This is the right-hand frame side of a home robot's torso; 2,000 a year, no welding. Datum: floor and robot centre, x outward, y rearward, in mm.

- Deck: top at z 111, M4 threads at x 78, y ±30.
- Neck plate: underside at z 438, M4 screws from above at the same x and y. Head and neck weigh 1.3 kg, on two sides.
- Arm servo: axis z 411, ears against x 90 from inside. Body 20 x 40.4, centred 10.1 below the axis, needs 0.5 float. M3 screws at y ±5, 34.85 below and 14.65 above.
- Shoulder housing, outside: M3 at y ±20, z 411 ±14. It brings 2.5 N m.
- Loudspeaker, outside: M3 at y ±31, z 262, lead inward.
- Brace, inside: nuts at y -14, z 172 and 228.
- Front cover: screws at x 114, y -48, z 180 and 330.
- Rear cover: M3 at x 110, y 48, z 215 and 375.
- An arm sensor's lead enters below the servo.

Everything here hangs on one plane at x = 90, so the part starts as a flat web of 1.52 mm steel sheet. A flat strip this tall would flex under the shoulder's 2.5 N m. Lips bent outward along both long edges make it a channel and also reach toward the covers.

The lips are 14 mm deep. At the four cover screws, 18 mm wide ears run further out, which saves deepening the whole lip. Top and bottom flanges turn inward, 22 mm long, to meet the M4 screws at x = 78.

The servo window is 21 x 41.4 mm, which gives the body its 0.5 mm of float each way. A 44 x 60 mm window below it lets in the arm sensor's lead, and an 18 mm hole takes the loudspeaker's.

Thin sheet holds too little thread, so clinch nuts are pressed in where a screw needs a thread: 4.2 mm holes for M3 and 5.4 mm for M4. The brace, deck and front cover have their own threads and get clearance holes.

The servo's four nuts sit 4.05 mm from the edge of its window, and an M3 clinch nut needs about 4.8 mm, or the edge bulges and the nut holds less. The servo's own hole pattern leaves no room to move them, so a steel block that fills the 21 x 41.4 mm window backs its edge while they are pressed in. The block is as thick as the sheet: a thinner one would back only part of the edge, and one that stood higher than the nuts could take the press's force in their place. A note beside the window's size in the model asks for it.

The model, in FreeCAD:

```python
"""Right upright. Here x runs to the front, y is the height above the floor, and z points outward from the web's inner face, the brief's x = 90."""

import math
import FreeCAD as App
import Part
from FreeCAD import Vector

SPEAKER_Z = 262
SHOULDER_Z = 411
HEAVY = 9.53
THICK = 3.04
SHEET = 1.52
CLEAR_M3 = 3.4
CLEAR_M4 = 4.5
CLINCH_M3, CLINCH_M4 = 4.2, 5.4  # holes of self-clinching nuts
CASTOR_H = 38.5
BASE_Z = CASTOR_H
BASE_TOP = BASE_Z + HEAVY
POST_H = 60
DECK_Z = BASE_TOP + POST_H
DECK_TOP = DECK_Z + THICK
LEAD_HOLE = 18
UPRIGHT_X, UPRIGHT_HALF, UPRIGHT_TOP, UPRIGHT_LIP, UPRIGHT_END = 90, 48, 438, 14, 22
FRAME_X, FRAME_Y = 78, 30  # M4 screws at both ends of an upright
FRONT_X, FRONT_Z, REAR_X, REAR_Z = 114, (180, 330), 110, (215, 375)  # shell screws
BRACE_Z = 200
BRACE_SCREW_Y = -14
BRACE_SCREW_PITCH = 56
SPEAKER_SCREW = 31
SERVO_HOLES = [(x, y) for x in (-5, 5) for y in (-34.85, 14.65)]  # standard servo, 49.5 x 10
SERVO_WINDOW = (21, 41.4)  # filled by a steel block, as thick as the sheet, while the servo's nuts are pressed in 4.05 from its edge
SHOULDER_POSTS = [(x, y) for x in (-20, 20) for y in (-14, 14)]


def fold(at, heading, width, angle, t):
    """A bend of inside radius t at the edge `at` of a sheet that lies on z = 0. Gives the bend and the placement of the leg beyond it."""
    edge = App.Placement(Vector(at[0], at[1], 0), App.Rotation(Vector(0, 0, 1), heading - 90))
    centre = 2 * t if angle > 0 else -t
    way, sweep = math.copysign(1, angle), math.radians(abs(angle))

    def spot(r, a):
        return Vector(-width / 2, r * math.sin(a), centre - way * r * math.cos(a))

    section = Part.Wire([
        Part.Arc(spot(2 * t, 0), spot(2 * t, sweep / 2), spot(2 * t, sweep)).toShape(),
        Part.LineSegment(spot(2 * t, sweep), spot(t, sweep)).toShape(),
        Part.Arc(spot(t, sweep), spot(t, sweep / 2), spot(t, 0)).toShape(),
        Part.LineSegment(spot(t, 0), spot(2 * t, 0)).toShape(),
    ])
    bend = Part.Face(section).extrude(Vector(width, 0, 0))
    turn = App.Placement(Vector(0, 0, 0), App.Rotation(Vector(1, 0, 0), angle), Vector(0, 0, centre))
    return bend.transformed(edge.toMatrix()), edge * turn


def on(leg, *point):
    """Where a point of the folded piece lies in the frame of one of its legs."""
    spot = leg.inverse().multVec(Vector(*point))
    return spot.x, spot.y


def holes(d, *points):
    """Cutters for round holes through the sheet."""
    return [Part.makeCylinder(d / 2, SHEET, Vector(x, y, 0)) for x, y in points]


def plate(width, height, y):
    """A rectangle of sheet, centred on x = 0, with its low side at y."""
    return Part.makeBox(width, height, SHEET, Vector(-width / 2, y, 0))


def rounded(width, height, radius, x, y):
    """A rectangle of sheet with round corners, centred on (x, y)."""
    box = Part.makeBox(width, height, SHEET, Vector(x - width / 2, y - height / 2, 0))
    return box.makeFillet(radius, [e for e in box.Edges if e.BoundBox.ZLength > SHEET / 2])


hand = -1

half, low, high = UPRIGHT_HALF - 2 * SHEET, DECK_TOP + 2 * SHEET, UPRIGHT_TOP - 2 * SHEET

cutters = [
    rounded(*SERVO_WINDOW, 0.8, 0, SHOULDER_Z - 10.1),  # standard servo window
    rounded(44, 60, 10, 0, 325),
]
cutters += holes(CLINCH_M3, *[(x, y + SHOULDER_Z) for x, y in SERVO_HOLES + SHOULDER_POSTS])
cutters += holes(CLINCH_M3, (-SPEAKER_SCREW, SPEAKER_Z), (SPEAKER_SCREW, SPEAKER_Z)) + holes(LEAD_HOLE, (0, SPEAKER_Z))
cutters += holes(CLEAR_M3, *[(hand * BRACE_SCREW_Y, BRACE_Z + way * BRACE_SCREW_PITCH / 2) for way in (-1, 1)])
web = plate(2 * half, high - low, low).cut(cutters)

pieces = []
for side, x, heights, d in ((-1, FRONT_X, FRONT_Z, CLEAR_M3), (1, REAR_X, REAR_Z, CLINCH_M3)):
    length = high - low - 2 * UPRIGHT_END
    bend, lip = fold((side * hand * half, (low + high) / 2), 90 - 90 * side * hand, length, 90, SHEET)
    spots = [on(lip, 0, z, x - UPRIGHT_X) for z in heights]
    tabs = [rounded(18, v + 5, 4, u, 1 + (v + 5) / 2) for u, v in spots]
    leg = plate(length, UPRIGHT_LIP - 2 * SHEET, 0).fuse(tabs).cut(holes(d, *spots))
    pieces += [bend, leg.transformed(lip.toMatrix())]

for y, heading, d in ((low, -90, CLEAR_M4), (high, 90, CLINCH_M4)):
    bend, flange = fold((0, y), heading, 2 * half, -90, SHEET)
    spots = [on(flange, x, 0, FRAME_X - UPRIGHT_X) for x in (-FRAME_Y, FRAME_Y)]
    leg = plate(2 * half, UPRIGHT_END - 2 * SHEET, 0).cut(holes(d, *spots))
    pieces += [bend, leg.transformed(flange.toMatrix())]

result = web.fuse(pieces).removeSplitter()
Part.show(result)
```
